- Supports the motor-side ends of three cranks in a robot reducer and closes its rotating cage.
- z = 0 is the motor-side face of the cage; positive toward the output.
- Carrier pillars end at z = 20.5, at 30, 150 and 270°. Each offers two M10 threads, 18 mm deep, at 53.5 mm radius and ±10°, and one hole for a 10 mm locating pin at 40 mm radius.
- Crank bearing cups, 35 mm diameter, z = 6 to 18, on a 42 mm radius at 90, 210 and 330°. Each goes in from the motor side, backed by a 1 mm shim and a 1.5 mm circlip.
- Main bearing inner ring: 131 mm bore, back at z = 7, with a 2 mm spacer behind it.
- A 32 mm input hub turns through the centre.
- Momentary load: 12 kN on each cup; 1,225 N m across the pillar joint; 11 kN radial and 11,760 N axial at the main bearing.
- Screw heads may not stand proud of z = 0.
- Yearly need: 3,000.

Three cups and a main bearing share one disc of steel, so the walls between them set the shape. With a 40 mm centre bore, each cup seat keeps 4.5 mm inward and 6 mm outward to the main bearing's seat. That calls for a sound forging; I use 42CrMo4, turned and milled.

The part fills the whole 20.5 mm. M10 heads sit in counterbores 11 mm deep, 1 mm below the face, with 9.5 mm of steel under them. Tightened to 75 N m, the six screws hold about 1,440 N m by friction against the 1,225 asked. Three reamed holes take the locating pins, which share the shear from the main bearing.

A 144 mm shoulder, 5 mm thick, backs the spacer and bearing. The bearing seat is 131.02 mm, tight in the ring.

The cup seats, 34.98 mm, are line-bored with the carrier after pinning. The two parts are then ground as one and keep a common number.

The part in FreeCAD (millimetres):

```python
"""Hold flange."""

import math
import FreeCAD as App
import Part
from FreeCAD import Vector

LEAD_IN = 0.5
MODULE = 1
PLANET_TEETH = 68
PINION_TEETH = 16
CRANK_RADIUS = MODULE * (PLANET_TEETH + PINION_TEETH) / 2
CRANK_ANGLES = (90, 210, 330)
MAIN_BORE = 131
MAIN_W = 15
TAPER_OD = 35
TAPER_W = 15
MAIN_SEAT_D = MAIN_BORE + 0.02
CUP_SEAT_D = TAPER_OD - 0.02
WASHER_T = 1
WASHER_ROOM = 0.5  # from a washer to the carrier's plate or the hold flange
SPACER_T = 2
SHIM_T = 1
BORE_GROOVE_D = 37
BORE_GROOVE_W = 1.6
Z_LIP = 5  # the hold flange's shoulder and the housing's motor end
Z_PACK = Z_LIP + SPACER_T + MAIN_W  # pins and discs begin
Z_SPLIT = Z_PACK - WASHER_T - WASHER_ROOM  # the hold flange meets the pillars
Z_REAR_CUP = Z_PACK - WASHER_T - TAPER_W
CENTRE_BORE = 40
PILLAR_ANGLES = (30, 150, 270)
HOLD_D, HOLD_CHAMFER = 144, 1
SCREW_RADIUS, SCREW_SPREAD = 53.5, (-10, 10)
SCREW_HOLE = 11
COUNTERBORE_D = 17.5
COUNTERBORE_DEPTH = 11
DOWEL_RADIUS = 40
DOWEL_D = 10


def polar(radius, angle):
    return radius * math.cos(math.radians(angle)), radius * math.sin(math.radians(angle))


def spots(radius, angles, spread=(0,)):
    """Centres on a circle: a group at each angle, spread to both sides of it."""
    return [polar(radius, angle + aside) for angle in angles for aside in spread]


CRANK_SPOTS = spots(CRANK_RADIUS, CRANK_ANGLES)
SCREW_SPOTS = spots(SCREW_RADIUS, PILLAR_ANGLES, SCREW_SPREAD)
DOWEL_SPOTS = spots(DOWEL_RADIUS, PILLAR_ANGLES)


def half_section(*corners):
    """Half a turned section, from corners (diameter, z) or (diameter, z, chamfer)."""
    points = [Vector(d / 2, 0, z) for d, z, *_ in corners]
    outline = []
    for i, (d, z, *edge) in enumerate(corners):
        point = points[i]
        if edge:
            for neighbour in (points[i - 1], points[(i + 1) % len(points)]):
                direction = (neighbour - point).normalize()
                outline.append(point + direction * edge[0])
        else:
            outline.append(point)
    return Part.Face(Part.makePolygon(outline + [outline[0]]))


def turned(section):
    return section.revolve(Vector(0, 0, 0), Vector(0, 0, 1), 360)


def through_hole(d, length, edge=LEAD_IN):
    """A hole up from z = 0, with a lead-in at both ends."""
    mouth = d + 2 * edge
    return turned(half_section(
        (0, 0), (mouth, 0), (d, edge), (d, length - edge), (mouth, length), (0, length)))


flange = turned(half_section(
    (CENTRE_BORE, 0, LEAD_IN), (HOLD_D, 0, HOLD_CHAMFER), (HOLD_D, Z_LIP), (MAIN_SEAT_D, Z_LIP),
    (MAIN_SEAT_D, Z_SPLIT, LEAD_IN), (CENTRE_BORE, Z_SPLIT, LEAD_IN)))

for x, y in CRANK_SPOTS:
    flange = flange.cut(through_hole(CUP_SEAT_D, Z_SPLIT).translated(Vector(x, y, 0)))
    flange = flange.cut(Part.makeCylinder(
        BORE_GROOVE_D / 2, BORE_GROOVE_W, Vector(x, y, Z_REAR_CUP - SHIM_T - BORE_GROOVE_W)))
for x, y in SCREW_SPOTS:
    flange = flange.cut(Part.makeCylinder(SCREW_HOLE / 2, Z_SPLIT, Vector(x, y, 0)))
    flange = flange.cut(Part.makeCylinder(COUNTERBORE_D / 2, COUNTERBORE_DEPTH, Vector(x, y, 0)))
for x, y in DOWEL_SPOTS:
    flange = flange.cut(through_hole(DOWEL_D, Z_SPLIT).translated(Vector(x, y, 0)))

result = flange
Part.show(result)
```
